Eighteen screws clamp a robot's cast aluminium upper arm to the steel output of its shoulder reducer. Their heads would sink into the aluminium; this part lies between.

- Screws: M10 × 30, class 12.9, 38.6 kN each, heads 16 mm across.
- Twelve sit on an 84 mm circle, the first at 0°; six on a 56 mm circle, the first at 15°.
- Mean pressure on the aluminium: 150 MPa at most.
- The arm's floor is 12 mm thick. At least 12 mm of each screw must remain in the reducer's thread.
- The flat seat is 102 mm across. A grease pipe, 15 mm over its corners, stands in the centre.
- The part goes in through a round opening of 104 mm.
- Needed: 400 a year.

Each head presses on 106 mm², so the part itself sees 38,600 / 106 = 364 MPa. Mild steel would yield; wear plate of 450 HB doesn't.

One ring serves all eighteen screws. It measures 101 mm outside, which covers the outer heads with 0.5 mm to spare and fits the seat, and 36 mm inside, which clears the pipe and still carries the inner heads. Less its 11 mm holes it bears on about 5,280 mm², so the mean pressure is 18 × 38,600 / 5,280 = 132 MPa.

The thickness is a balance. A thicker ring spreads each head further but takes thread from the screw. At 4.5 mm, 30 − 12 − 4.5 = 13.5 mm of screw stays in the reducer. The ring is cut by laser, holes included, since hard plate is slow to drill, and ground on both faces so that every head bears flat.

The part in CadQuery (millimetres):

```python
"""Shoulder load ring."""

import cadquery as cq

CLEARANCE = {3: 3.4, 4: 4.5, 5: 5.5, 6: 6.6, 8: 9, 10: 11}

# cycloidal reducer RV-60N, 121:1, 600 Nm
circle, screw = 84, 10
INNER_CIRCLE = 56  # of the second ring of screws in reducer 2

inside, outside, thickness = 36, 101, 4.5

result = (
    cq.Workplane("XY")
    .circle(outside / 2)
    .circle(inside / 2)
    .extrude(thickness)
)

carrier_screws = (
    cq.Workplane("XY")
    .polarArray(circle / 2, 0, 360, 12)
    .circle(CLEARANCE[screw] / 2)
    .extrude(thickness)
    .polarArray(INNER_CIRCLE / 2, 15, 360, 6)
    .circle(CLEARANCE[screw] / 2)
    .extrude(thickness)
) if False else (
    cq.Workplane("XY")
    .polarArray(circle / 2, 0, 360, 12)
    .circle(CLEARANCE[screw] / 2)
    .extrude(thickness)
    .union(
        cq.Workplane("XY")
        .polarArray(INNER_CIRCLE / 2, 15, 360, 6)
        .circle(CLEARANCE[screw] / 2)
        .extrude(thickness)
    )
)

result = result.cut(carrier_screws)
```
